This piece joins a lifting table to the tongue that reaches out from it over a mould. Datum: the table's edge, its underside and its centre line.

- Table: 12 mm thick, its top edge bevelled by 0.8 mm, with four M6 threads 9 mm deep in its edge, 6 mm above the underside, at 21 and 70 mm either side of centre.
- Tongue: 74 mm wide and 13 mm thick. Its top is level with the table's underside, and it starts at the table's edge. It has two 6.6 mm holes 14 mm out from the edge, 30 mm either side of centre.
- Load: 300 N upwards on the tongue in work, 115 mm out from the table's edge; 1,180 N at most if the table jams.
- The tongue must come off from below without disturbing the table.
- Clean room, so no bare rusting surface.
- Need: 20 a year.

The tongue pries upwards, so the bar needs width more than length. I mill it from S235, 28 x 168 x 13 mm, and nickel-plate it.

Four 6.6 mm holes run through the 28 mm width for screws into the table's edge. Their 10 mm heads clear the tongue by 1 mm. At 1,180 N they pull against the table's upper edge, 5.2 mm above them: 1,180 x 115 / 5.2 / 4 = 6.5 kN each, so they need high-strength screws.

The tongue's two screws go up into M6 threads through the bar's full 13 mm and are reached from below. They sit in the middle of the width, 14 mm from the outer edge about which the tongue pries. That gives 1,180 x 87 / 14 / 2 = 3.7 kN each. The crossing holes are 9 mm apart between centres and leave 2.7 mm of steel. Three clampings make the piece.

CAD program (CadQuery, mm):

```python
"""Cross bar. Its origin lies on the table's underside and centre line, 14 mm out from the table's edge; +X points away from the table."""

import cadquery as cq

SIDES = (-1, 1)
CLEARANCE = {3: 3.4, 4: 4.5, 5: 5.5, 6: 6.6, 8: 9, 10: 11, 16: 18}
EDGE = 0.8
TABLE_T = 12
BAR, BAR_SCREW_Y, TONGUE_SCREW_Y = (28, 168, 13), (-70, -21, 21, 70), 30

BAR_SCREWS = [(y, TABLE_T / 2) for y in BAR_SCREW_Y]
TONGUE_SCREWS = [(0, s * TONGUE_SCREW_Y) for s in SIDES]

bar = (
    cq.Workplane("XY")
    .box(*BAR, centered=(True, True, False))
    .faces(">Z")
    .edges()
    .chamfer(EDGE)
    .faces(">X")
    .workplane(origin=(0, 0, 0))
    .pushPoints(BAR_SCREWS)
    .hole(CLEARANCE[6])
    .faces(">Z")
    .workplane(origin=(0, 0, 0))
    .pushPoints(TONGUE_SCREWS)
    .hole(6)
)

result = bar
```
